Please design the lowest shelf of a chest of drawers. It spans 639 mm between a case side on the left and an upright on the right. Both are bored for 8 × 32 dowels, 12 mm of each in their faces, at 37.5, 165.5 and 293.5 mm behind the case front.

A second upright, 18 mm thick, stands on the shelf with its centre 216 mm from the left end. It has the same three dowels, 20 mm of each in its end. It can press down with 700 N, and there is only a drawer opening below. The drawer's front clears the shelf by 2 mm. A 6 mm solid strip will cover the shelf's front edge, flush with the case front.

Behind, the face of a 25 mm back panel lies 325 mm from the case front. Its 4 × 50 screws enter the shelf 103.5, 328.5 and 535.5 mm from the left end. The room is heated, dry in winter and damp in summer. We need 2,000 a year.

The 700 N on the standing upright settles the thickness. The moment under it is 700 × 216 × 423 / 639 = 100 N m, just where three 8 mm holes weaken the board. With 18 mm plywood, 295 mm of full section is left and the stress is 6.3 MPa, which is low. Sag is the closer limit: alone, the board would give about 2.5 mm at a modulus of 8 GPa, more than the 2 mm over the drawer's front. The back's screws hold up the rear edge, but the drawer's front lies under the front edge, where they can't be counted on. So the shelf as drawn misses here: it can come down on the drawer's front and jam it. That front must be made 2 mm lower; the 4 mm then left over it take the whole sag, even without the back's help.

Plywood also keeps its depth as the air changes, so it doesn't work against the back. It is oak-veneered and lacquered, because it shows when a drawer is open.

The board is 639 × 319 mm, which leaves 6 mm in front for the strip. Holes in the upper face are 13 mm deep, 1 mm more than the dowel needs, with 5 mm of wood below. Those in the ends are 21 mm deep. Three 3 mm pilots in the rear edge, 26 mm deep, take the back's screws. The shelf is a plain rectangle, sawn from sheet, bored on the router and then bored in its ends.

The part in CadQuery (millimetres):

```python
"""Lower shelf.

x = 0 is the middle of the case side, 9 mm left of the shelf's left end; y = 0 is the case front,
and z = 0 the middle of the shelf's thickness.
"""

import cadquery as cq

WIDTH, DEPTH = 900, 350
BOARD = 18  # case and doors are oak-veneered plywood, the drawers' fronts solid oak
SPAN_X = WIDTH - BOARD
COLUMN = WIDTH / 4
LIP = 6  # solid lipping on the front edges
SPARE = 1
BACK_T = 25  # MDF; its weight balances the open drawers
INSIDE = DEPTH - BACK_T
MIDDLE = (LIP + INSIDE) / 2
BACK_X = [COLUMN / 2, 1.5 * COLUMN, SPAN_X - 1.5 * COLUMN]  # the back's screws
PITCH = 32  # System 32 boring
DOWEL_D, DOWEL_L, DOWEL_IN = 8, 32, 12  # the last is its length in a board's face
DOWEL_Y = [MIDDLE + k * PITCH for k in (-4, 0, 4)]
BACK_SCREW_L, BACK_SCREW_PILOT = 50, 3
SPAN = SPAN_X - COLUMN  # from the middle of the case side to that of the right upright

start, end = BOARD / 2, SPAN - BOARD / 2

# The board, dowelled between the case side and the right upright
shelf = cq.Workplane("XY", origin=((start + end) / 2, MIDDLE, 0)).box(end - start, INSIDE - LIP, BOARD)

end_depth = DOWEL_L - DOWEL_IN + SPARE
for x, depth in ((start, end_depth), (end, -end_depth)):
    dowels = (
        cq.Workplane("YZ", origin=(x, 0, 0))
        .pushPoints([(y, 0) for y in DOWEL_Y])
        .circle(DOWEL_D / 2)
        .extrude(depth)
    )
    shelf = shelf.cut(dowels)

# Pilots for the back's screws
pilots = (
    cq.Workplane("XZ", origin=(0, INSIDE, 0))
    .pushPoints([(x, 0) for x in BACK_X])
    .circle(BACK_SCREW_PILOT / 2)
    .extrude(BACK_SCREW_L - BACK_T + SPARE)
)
shelf = shelf.cut(pilots)

shelf = (
    shelf.faces(">Z")
    .workplane(origin=(0, 0, 0))
    .pushPoints([(COLUMN, y) for y in DOWEL_Y])
    .hole(DOWEL_D, DOWEL_IN + SPARE)
)

result = shelf
```
